Above a long cable slot in the side of a cutting table, a narrow gap to the frame's rim tube is still open. A cover is needed there. Datum: x outward from the tube's side face, y from the frame's front, z from the floor.

- The tube's underside is at z = 590. Its side has seven M5 threads at z = 603, from y = 150 to 3750, each 600 mm apart.
- Cables travel along the slot with their tops up to z = 581, and may rub on the cover's lower edge. That edge belongs at z = 582.
- Below the tube, fixed stops begin 10 mm inside x = 0.
- A moving guard passes at x = 8, above z = 597. Screw heads must clear it too.
- End panels stand at y = 0 and y = 3825.
- The cover is earthed to the tube.
- 40 a year.

The cover must be thin, straight over 3.8 m and harmless to cables. A single fold in 1.5 mm DC01 sheet gives all three, so it is laser-cut, folded once and powder-coated.

The upright face runs from z = 582 to 611 and lies on the tube. Its 5.5 mm holes match the seven threads. With a low button head and a toothed washer it stands about 5 mm out, which leaves 3 mm to the moving guard.

A raw lower edge would saw at the cables. The sheet is therefore folded inward there, and they meet a rounded corner of 3 mm radius. The fold also stiffens the strip between screws. It reaches 8.5 mm inside the tube's face, 1.5 mm short of the fixed stops.

Each end stays 0.5 mm off the end panel. One screw hole has a bare ring, into which the toothed washer bites for the earth.

The part in FreeCAD (millimetres):

```python
"""Side strip left.

x = 0 is the tube's side face, and outward is -x; y = 0 lies 1950 behind the frame's front; z is from the floor.
"""

import math
import FreeCAD as App
import Part
from FreeCAD import Vector

RIGHT = Vector(1, 0, 0)
BACK = Vector(0, 1, 0)
CLEAR = {3: 3.4, 4: 4.5, 5: 5.5, 6: 6.6, 8: 9}
SKIN = 1.5  # thickness of cladding, covers and cabinet
EDGE_BREAK = 0.3  # cut by hand on open edges of pieces that are too large to tumble


def row(count, pitch, middle=0):
    """Evenly spaced places about a middle."""
    return [middle + (k - (count - 1) / 2) * pitch for k in range(count)]


def polar(radius, angle):
    return radius * math.cos(math.radians(angle)), radius * math.sin(math.radians(angle))


BASE_L = 3900
MID_Y = BASE_L / 2
CLAD_L = 3825
PANEL_TOP = 611
PANEL_SCREW_Z = 603
SLOT_ZS = (556, 582)
SIDE_SCREWS = row(7, 600)
STRIP_RETURN = 10
SEAM = 0.5


def folded_strip(start, end):
    """An upright sheet with its lower edge folded in; the inside radius is one thickness."""
    tip = SKIN - STRIP_RETURN
    bottom = SLOT_ZS[1]
    bend_x, bend_z = -SKIN, bottom + 2 * SKIN

    def point(x, z):
        return Vector(x, start, z)

    def on_bend(radius, angle):
        dx, dz = polar(radius, angle)
        return point(bend_x + dx, bend_z + dz)

    def bend(radius, first, last):
        return Part.Arc(on_bend(radius, first), on_bend(radius, -45), on_bend(radius, last)).toShape()

    section = Part.Wire([
        Part.makeLine(point(tip, bottom), on_bend(2 * SKIN, -90)),
        bend(2 * SKIN, -90, 0),
        Part.makeLine(on_bend(2 * SKIN, 0), point(SKIN, PANEL_TOP)),
        Part.makeLine(point(SKIN, PANEL_TOP), point(0, PANEL_TOP)),
        Part.makeLine(point(0, PANEL_TOP), on_bend(SKIN, 0)),
        bend(SKIN, 0, -90),
        Part.makeLine(on_bend(SKIN, -90), point(tip, bottom + SKIN)),
        Part.makeLine(point(tip, bottom + SKIN), point(tip, bottom)),
    ])
    return Part.Face(section).extrude(BACK * (end - start))


def break_edges(part, thickness, size):
    """Chamfers a sheet's cut edges on both faces; size 0 leaves the blank as it comes off the laser."""
    if not size:
        return part
    box = part.BoundBox
    sharp = []
    for edge in part.Edges:
        c = edge.CenterOfMass
        at_end = min(abs(c.y - box.YMin), abs(c.y - box.YMax)) < 0.01
        at_tip = abs(c.x - (SKIN - STRIP_RETURN)) < 0.01
        at_top = abs(c.z - PANEL_TOP) < 0.01
        if (at_end or at_tip or at_top) and abs(edge.Length - thickness) > 1e-6:
            sharp.append(edge)
    return part.makeChamfer(size, sharp)


def make_side_strip_right(edge_break=EDGE_BREAK):
    """Above the slot; its edge is folded in, so that the cables pass under a round face."""
    part = folded_strip(SEAM - MID_Y, CLAD_L - SEAM - MID_Y)
    part = break_edges(part, SKIN, edge_break)
    holes = [Part.makeCylinder(CLEAR[5] / 2, SKIN, Vector(0, y, PANEL_SCREW_Z), RIGHT) for y in SIDE_SCREWS]
    return part.cut(holes)


piece = make_side_strip_right()

result = piece.mirror(Vector(0, 0, 0), RIGHT)
Part.show(result)
```
